An arm slews on a toothed ring sunk in a vehicle's deck. This part covers the half with the drive pinion (y > 0); a second cover closes the other half. Positions are from the slew axis, heights from the deck's top.

- The deck opening is 510 mm (x) by 560 mm (y).
- The cover lies on 8 mm spacers, with M6 screws into the deck.
- The pinion is at (167, 167). Its washer turns at height 5; the 16 mm hexagon head above it reaches 11.4.
- The turntable, 210 mm in radius, has its underside at height 14. Its tail sweeps to a radius of 273.
- A fixed stop has corners at (214, 35), (186, 109), (217, 153) and (286, 153).
- Lifting eyes, 60 x 10 mm, stand at (±215, 267).
- It must lift out with the turntable fitted.
- Stones and rain; 100 a year.

Only 6 mm lies between the spacers and the turntable, so the cover is flat 2 mm steel, laser cut and powder coated. Its top is at height 10, which leaves 4 mm under the sweeping tail.

The outline is half of a 570 mm square, lapping the opening by 5 mm in y and 30 in x. An arc of 213 mm radius clears the turntable by 3 mm, so the cover lifts straight up beside it once the tail is turned over the other half. Notches clear the stop and the two eyes by 3 mm as well.

The pinion's screw head stands above the sheet, so it turns in a 26 mm hole. The three fixing screws lie outside the tail's sweep; the nearest head still clears it by 8 mm.

The model, in OpenSCAD:

```openscad
// Gear cover. The origin is on the slew axis, at the cover's underside, 8 mm above the deck's top.

$fn = 96;

CLEAR_M6 = 6.6;  // ISO 273 clearance hole
SHACKLE_EYE_W = 60;
SHACKLE_EYE_T = 10;
LIFTING_EYES = [430, 534];
MODULE = 4;
RING_TEETH = 100;
PINION_TEETH = 18;
PINION_R = MODULE * (RING_TEETH + PINION_TEETH) / 2;
PINION_ANGLE = 45;
PINION_WASHER_D = 38;
COVER_W = 570;
COVER_T = 2;
COVER_GAP = 3;
COVER_SCREWS = [[272, 200], [-272, 220], [-272, 90]];  // all outside the sweep of the turntable's tail
TABLE_D = 420;
TABLE_TAIL = [262, 180];
SLEW_RANGE = 125;
SLEW_STOP_BACK = 286;
SLEW_STOP_FACE = [196, 250];

function polar(r, angle) = [r * cos(angle), r * sin(angle)];

module rounded_rectangle(x, y, r) {
    offset(r) square([x - 2 * r, y - 2 * r], center = true);
}

// Its two flanks lie along the sides of the turntable's tail at the ends of the slew.
module slew_stop_outline(clear, throat) {
    turn = 180 - SLEW_RANGE;
    flank = [for (r = SLEW_STOP_FACE)
        polar(r, turn) + polar(clear - TABLE_TAIL[1] / 2, turn + 90)];
    inner = flank[0];
    outer = flank[1] + [0, clear];
    half = [throat, inner, outer, [SLEW_STOP_BACK, outer[1]]];
    polygon(concat(
        [for (p = half) [p[0], -p[1]]],
        [for (i = [3:-1:0]) half[i]]
    ));
}

module cover_half() {
    difference() {
        rounded_rectangle(COVER_W, COVER_W, 10);
        translate([0, -(COVER_W / 2 - 1)])
            square([2 * COVER_W, COVER_W], center = true);
        circle(TABLE_D / 2 + COVER_GAP, $fn = 360);
        slew_stop_outline(COVER_GAP, throat = [0, TABLE_TAIL[1] / 2]);
        for (p = COVER_SCREWS)
            translate(p) circle(d = CLEAR_M6);
        for (side = [-1, 1])  // notches round the lifting eyes
            translate([side * LIFTING_EYES[0] / 2, COVER_W / 2])
                rounded_rectangle(
                    SHACKLE_EYE_W + 2 * COVER_GAP,
                    COVER_W - LIFTING_EYES[1] + SHACKLE_EYE_T + 2 * COVER_GAP,
                    3
                );
    }
}

linear_extrude(COVER_T)
    difference() {
        cover_half();
        translate(polar(PINION_R, PINION_ANGLE))
            circle(d = PINION_WASHER_D - 12);  // round the pinion's screw
    }
```
